Two of these a year link a walking robot's pelvis to its legs, each between a wheel that turns the leg and one that swings it sideways. From the hip's centre, the first wheel's face lies 157 mm above, facing down, and the second's 133 mm along an axis that rises 35° toward the back, facing back; each has a 40 mm pilot 3 mm high, six M5 threads and a 4 mm dowel on a 56 mm circle, and a 24 mm cable bore, and a rear cover needs M3 threads in both flanks, 140 mm along the slanted axis and 12 and 60 mm above it. The piece carries 520 N down the upright axis and 128 N m about the slanted one, and as it turns 30° either way it must clear a 42 mm upright motor housing whose axis stands 97 mm inboard and 60 mm behind, reaching down to 110 mm above the centre.

Two faces at a fixed angle, with pilots and dowels in both, call for one rigid piece. I mill it from 7075 plate: first the side view, then the level limb, then the slanted one on an angle plate.

Both limbs are 14 mm thick and 72 mm wide at the wheels. At full turn, a limb that wide would strike the motor housing, so the upper part of the slanted limb narrows to 58 mm. It narrows on both sides, which lets one piece serve either hip.

A 26 × 28 mm window lightens the slanted limb and makes its weakest section. The weight acts 85 mm from there: 520 × 85 / (32 × 14² / 6) = 42 MPa, and the 128 N m adds about 18. That is far below the alloy's yield and leaves room for a stumble, whose force I can't state. Radii of 24 mm outside and 10 inside ease the bend.

The part in build123d (millimetres):

```python
"""Hip yoke. A level limb under the yaw wheel, and a slanted one behind the roll wheel."""

import math
from build123d import *

HIP_TILT = 35  # the roll axis meets the pitch axis, and rises toward the back
PITCH = {2: 0.4, 2.5: 0.45, 3: 0.5, 4: 0.7, 5: 0.8, 6: 1}
CLEARANCE = {2: 2.4, 2.5: 2.9, 3: 3.4, 4: 4.5, 5: 5.5, 6: 6.6}
SUNK_HEAD = 2.24  # ISO 10642, times d
LEAD_IN = 0.5
X, Y, Z = Vector(1, 0, 0), Vector(0, 1, 0), Vector(0, 0, 1)
SIDES = (1, -1)


def at(x, y, z, out=Z, across=None):
    """A place whose z axis points along out."""
    out = Vector(out)
    return Plane((x, y, z), x_dir=across or (Y if abs(out.X) > 0.9 else X), z_dir=out).location


def turned(point, degrees):
    a = math.radians(degrees)
    return point[0] * math.cos(a) - point[1] * math.sin(a), point[0] * math.sin(a) + point[1] * math.cos(a)


def rounded(points, radii):
    """A closed wire through the points, with a radius at each."""
    ends, arcs = [], []
    for k, (here, radius) in enumerate(zip(points, radii)):
        back, on = (points[k - 1] - here).normalized(), (points[(k + 1) % len(points)] - here).normalized()
        half = math.radians(back.get_angle(on)) / 2
        ends.append((here + back * radius / math.tan(half), here + on * radius / math.tan(half)))
        arcs.append(radius and Edge.make_three_point_arc(ends[k][0], here + (back + on).normalized() * radius * (1 / math.sin(half) - 1), ends[k][1]))
    edges = []
    for k, arc in enumerate(arcs):
        start, end = ends[k][1], ends[(k + 1) % len(ends)][0]
        edges += ([arc] if arc else []) + ([Edge.make_line(start, end)] if (end - start).length > 1e-6 else [])
    return Wire(edges)


def outline(corners):
    """A closed wire through corners (x, y) or (x, y, radius)."""
    return rounded([Vector(c[0], c[1]) for c in corners], [c[2] if len(c) > 2 else 0 for c in corners])


def both_halves(half):
    """The corners of an outline that is symmetric about x = 0, from those of its +x half."""
    return [*half, *((-c[0], *c[1:]) for c in reversed(half) if c[0])]


def prism(corners, start, end, plane=Plane.XY):
    """The outline on that plane, extruded from start to end along the plane's normal."""
    return extrude(plane.offset(start) * Face(outline(corners)), end - start, dir=plane.z_dir, mode=Mode.PRIVATE)


def lathe(profile):
    """A profile of (radius, z) revolved about z."""
    return revolve(Plane.XZ * Face(outline(profile)), Axis.Z, mode=Mode.PRIVATE)


def rod(d, z0, z1):
    return Solid.make_cylinder(d / 2, abs(z1 - z0), Plane((0, 0, min(z0, z1))))


def cut(shape, places=(Pos(),)):
    """Takes the shape from the part that is being built, at each place."""
    with Locations(*places):
        add(shape, mode=Mode.SUBTRACT)


def tapped(d, depth):
    """A blind thread below z = 0, with its tap drill running on."""
    core, floor = (d - PITCH[d]) / 2, depth + 3 * PITCH[d]
    return lathe([(0, 0), (d / 2, 0), (d / 2, -depth), (core, -depth), (core, -floor), (0, -floor - 0.6 * core)])


def countersunk(d, depth):
    r, head = CLEARANCE[d] / 2, SUNK_HEAD * d / 2
    return lathe([(0, 0), (head, 0), (r, r - head), (r, -depth), (0, -depth)])


def seat(d, depth, edge=LEAD_IN):
    """A bore below z = 0 with its lead-in."""
    return lathe([(0, 0), (d / 2 + edge, 0), (d / 2, -edge), (d / 2, -depth), (0, -depth)])


FAR = 400
SHOULDER_BOLTS = [(x, s * 31) for s in SIDES for x in (-8, 8)]
SHOULDER_PILOT = 50
SPURS = {
    "leg": dict(module=1.5, teeth=(20, 60), wide=16, bearing="71907", thick=30, step=9, shelf=8, nut=(35, 1.5, 52, 8), ring=53, bore=24, face=(17, 40, 3), hub=0),
    "shoulder": dict(module=1.5, teeth=(20, 60), wide=16, bearing="6810", thick=30, step=9, shelf=8, nut=(50, 1.5, 70, 11), ring=70, bore=44, face=(33, SHOULDER_PILOT, 1.8), hub=78),
    "arm": dict(module=1, teeth=(25, 50), wide=10, bearing="6804", thick=24, step=7, shelf=6, nut=(20, 1, 32, 6), ring=33, bore=11, face=(11, 20, 2.5), hub=0),
}
ROOT_BOLTS = {"leg": (5, [turned((28, 0), 60 * k + 30) for k in range(6)]), "shoulder": (5, SHOULDER_BOLTS), "arm": (4, [turned((17, 0), 90 * k + 45) for k in range(4)])}
ROOT_DOWEL = {"leg": (28, 0), "shoulder": (18, 27), "arm": (17, 0)}
DOWEL = (4, 10)


def root_cuts(size, thick):
    """What a wheel's pilot, screws and dowel take from a link whose face is z = 0 and which lies above it."""
    g, (d, bolts) = SPURS[size], ROOT_BOLTS[size]
    return [at(0, 0, 0, -Z) * seat(g["face"][1], g["face"][2] + 0.5), rod(g["bore"], 0, thick), *(at(x, y, thick) * countersunk(d, thick) for x, y in bolts), Pos(*ROOT_DOWEL[size]) * rod(DOWEL[0] + 0.1, 0, thick)]


def box_window(y0, y1, z0, z1, radius):
    return [(y0, z0, radius), (y1, z0, radius), (y1, z1, radius), (y0, z1, radius)]


YOKE_UNDER, YOKE_THICK, YOKE_HALF, YOKE_WAIST, YOKE_BACK = 143, 14, 36, 29, 133
YOKE_TOP = at(0, 0, YOKE_UNDER + YOKE_THICK, -Z, Y)
HIP_SLANT = Rot(HIP_TILT, 0, 0)  # its y axis is the roll axis
YOKE_DROP = HIP_SLANT * at(0, YOKE_BACK, 0, Y, Z)
SEAT_SCREWS = [HIP_SLANT * at(s * x, YOKE_BACK + YOKE_THICK / 2, z, s * X) for s in SIDES for x, z in ((YOKE_HALF, 12), (YOKE_WAIST, 60))]

top, back, tilt = YOKE_UNDER + YOKE_THICK, YOKE_BACK + YOKE_THICK, math.radians(HIP_TILT)
knee = lambda along, z, radius: ((along - z * math.sin(tilt)) / math.cos(tilt), z, radius)
with BuildPart() as yoke:
    add(prism([(-YOKE_HALF, top), knee(back, top, 24), turned((back, -YOKE_HALF), HIP_TILT), turned((YOKE_BACK, -YOKE_HALF), HIP_TILT), knee(YOKE_BACK, YOKE_UNDER, 10),
               (-YOKE_HALF, YOKE_UNDER)], -YOKE_HALF, YOKE_HALF, Plane.YZ))
    add(prism(both_halves([(YOKE_HALF, FAR), (YOKE_HALF, -YOKE_HALF, 24)]), -FAR, FAR), mode=Mode.INTERSECT)
    add(HIP_SLANT * prism(both_halves([(YOKE_HALF, FAR), (YOKE_HALF, -YOKE_HALF, 24)]), -FAR, FAR, Plane.XZ), mode=Mode.INTERSECT)
    cut(root_cuts("leg", YOKE_THICK), [YOKE_TOP, YOKE_DROP])
    cut(HIP_SLANT * prism(box_window(-13, 13, 42, 70, 10), -back, -YOKE_BACK, Plane.XZ))
    waist = [(YOKE_HALF + 4, FAR), (FAR, FAR), turned((FAR, 21), HIP_TILT), turned((YOKE_BACK - 20, 21), HIP_TILT), (YOKE_HALF + 4, YOKE_UNDER - 20)]
    cut([prism(waist, s * YOKE_WAIST, s * FAR, Plane.YZ) for s in SIDES])  # passes the waist's gearmotor as the hip turns out
    cut(tapped(3, 7), SEAT_SCREWS)

result = yoke.part
```
